In a prosthetic hand's middle finger, this link bends the fingertip as the knuckle bends. When the tip meets an object early, it must be able to lag behind while the other fingers close.

Datum: the palm-side pin, x toward the tip-side pin. Both pins are 2 mm and parallel. They stand 45.5 mm apart in normal running, and the tip-side pin must be free to move nearly 3 mm further out. The link runs in slots 3.4 mm wide.

An extension spring brings the tip back. It is 3.2 mm across, of 0.45 mm wire, and lies 3.2 mm to one side of the link's middle plane. One hook goes round the tip-side pin; the other needs a hold on the link. Between the wire's centres at the two hooks' ends it spans 21.5 mm, and it pulls 2.6 to 4.6 N.

A 20 N snag on the fingertip, 37 mm from its joint, acts on the link at a 6 mm arm once the pin has run out. Twenty are needed a year.

The snag pulls the link with 20 × 37 / 6 = 123 N. A bar 3.8 mm wide and 2.8 mm thick carries that at 12 MPa, so PA12 is strong enough and steel would only add weight. The 2.8 mm thickness leaves 0.3 mm a side in the slots.

The palm end has a reamed running hole. The tip end has a slot 2.2 mm wide that lets the pin run out by 3 mm. Walls of 1.5 mm on each side of it take the snag at about 15 MPa.

Powder printing also lets me grow the spring's hold straight from the bar. It is a 1.6 mm peg, 26.25 mm from the palm pin, which suits the hooks' span. A shoulder and a head leave a 1 mm groove at the spring's level. The head is set 0.28 mm toward the palm end, where the wire bears, so the hook can't slip off. On the other side it hardly overhangs, which helps the hook go on.

CAD program (CadQuery, mm):

```python
"""Middle link."""

import cadquery as cq

GAP = 0.3  # a side, between printed faces that move
LEAD_IN = 0.3
LINK_PIN = 2
RUNNING = 0.05
FINGERS = {"Index": ((1, 116, 35), 42, 43, 34),
           "Middle": ((1, 117, 12), 44, 45.5, 41),
           "Ring": ((3, 102, -11), 40, 41, 41),
           "Little": ((3, 90.5, -34), 35, 36.5, 41)}
SPRING_LANE = 3.2
LINK_T, LINK_W, LINK_EYE, LINK_YIELD = 2.8, 3.8, 2.6, 3
TIP_SPRING, TIP_SPRING_L, SPRING_PEG = (3.2, 0.45), 21.5, 1.6
HOOK_PAST = (LINK_PIN + TIP_SPRING[1]) / 2
SPRING_TOP = SPRING_LANE + TIP_SPRING[0] / 2 + GAP


def rod(d, span, x):
    """A cylinder along Z, between two heights."""
    return cq.Workplane("XY", origin=(x, 0, min(span))).circle(d / 2).extrude(max(span) - min(span))


GROUPED = list(FINGERS)[1:]


def make_bar(length, slot):
    """A link with two eyes; a slot lets the far pin run on, so that a fingertip which meets the object waits for the others."""
    bar = cq.Workplane("XY").box(length, LINK_W, LINK_T, centered=(False, True, True))
    eyes = [(0, 0)] if slot else [(0, 0), (length, 0)]
    bar = bar.union(cq.Workplane("XY").pushPoints(eyes).circle(LINK_EYE).extrude(LINK_T / 2, both=True))
    if slot:
        middle = cq.Workplane("XY", origin=(length + slot / 2, 0, 0))
        bar = bar.union(middle.slot2D(slot + 2 * LINK_EYE, 2 * LINK_EYE).extrude(LINK_T / 2, both=True))
        bar = bar.cut(middle.slot2D(slot - 0.15 + LINK_PIN + 0.2, LINK_PIN + 0.2).extrude(LINK_T, both=True))
    # pin holes, with a lead-in from below
    d = LINK_PIN + RUNNING
    return (bar.faces("<Z").workplane(origin=(0, 0, 0))
            .pushPoints(eyes).cskHole(d, d + 2 * LEAD_IN, 90))


name = "Middle"

length = FINGERS[name][2]
link = make_bar(length, LINK_YIELD if name in GROUPED else 0)
if name in GROUPED:  # headed peg for the spring's hook
    peg = length + HOOK_PAST - TIP_SPRING_L + (SPRING_PEG + TIP_SPRING[1]) / 2
    link = (link
            .union(rod(SPRING_PEG + 0.6, (0, SPRING_LANE - 0.5), peg))
            .union(rod(SPRING_PEG, (0, SPRING_TOP), peg))
            .union(rod(SPRING_PEG + 0.6, (SPRING_LANE + 0.5, SPRING_TOP), peg - 0.28)))

result = link
```
